After the coils are in, something must close each stator slot so that no wire can creep out towards the spinning rotor. The slot is already lined with film 0.25 mm thick. From the motor's axis, the lining's legs start at radius 28 mm, 3.4 mm apart inside, and spread by 7.5° a side. Below them the slot narrows to a mouth 2.2 mm wide that opens into the bore at radius 27 mm; the rotor's surface runs at 26.75 mm. The core is 60 mm long, and its lining stands out 2.5 mm at each end. Voltage is up to 460 V and the winding may reach 120 °C before varnish and lining age. Yearly need: 480,000.

Wires must find no gap between this piece and the lining, so it is a second U that faces the other way: its back closes the mouth and its legs lie inside the lining's legs. The straight part of each leg is 2 mm long, up to radius 31.4 mm, and that lap closes the path from copper to steel.

Polyester film 0.25 mm thick stands the heat. It is die cut and formed hot. A solid wedge would take more room from the copper.

The back is rounded and dips 0.3 mm into the mouth, to radius 27.7 mm. That still leaves about 0.9 mm to the rotor. The length of 65 mm matches the lining, so the lap runs out to the ends of its cuffs.

The model, in FreeCAD:

```python
"""Slot wedge. Its back closes the slot's mouth, and its legs lap the liner's from inside."""

import FreeCAD as App
import Part
from FreeCAD import Vector
from math import copysign, cos, radians, sin, tan

CORE_L = 60
SLOTS = 24
TOOTH_W = 3.4
FILM_T, CUFF, WEDGE_CENTRE, WEDGE_END = 0.25, 2.5, 29.6, 31.4
SLOT_LEAN = radians(180 / SLOTS)


def slot_radius(centre, inset):
    return centre * sin(SLOT_LEAN) - TOOTH_W / 2 - inset


def stator_slot(centre, inset, end):
    """What lies inset in a slot along +x between parallel teeth: round about radius centre, and square at radius end."""
    r = slot_radius(centre, inset)
    x, y = centre - r * sin(SLOT_LEAN), r * cos(SLOT_LEAN)
    half = y - (x - end) * tan(SLOT_LEAN)
    sides = Part.makePolygon([Vector(x, y, 0), Vector(end, half, 0), Vector(end, -half, 0), Vector(x, -y, 0)])
    arc = Part.Arc(Vector(x, -y, 0), Vector(centre + copysign(r, centre - end), 0, 0), Vector(x, y, 0))
    return Part.Face(Part.Wire(sides.Edges + [arc.toShape()]))


centre = WEDGE_CENTRE
inset = FILM_T
end = WEDGE_END

film = stator_slot(centre, inset, end).cut(stator_slot(centre, inset + FILM_T, end))
film.translate(Vector(0, 0, -CUFF))

result = film.extrude(Vector(0, 0, CORE_L + 2 * CUFF))
Part.show(result)
```
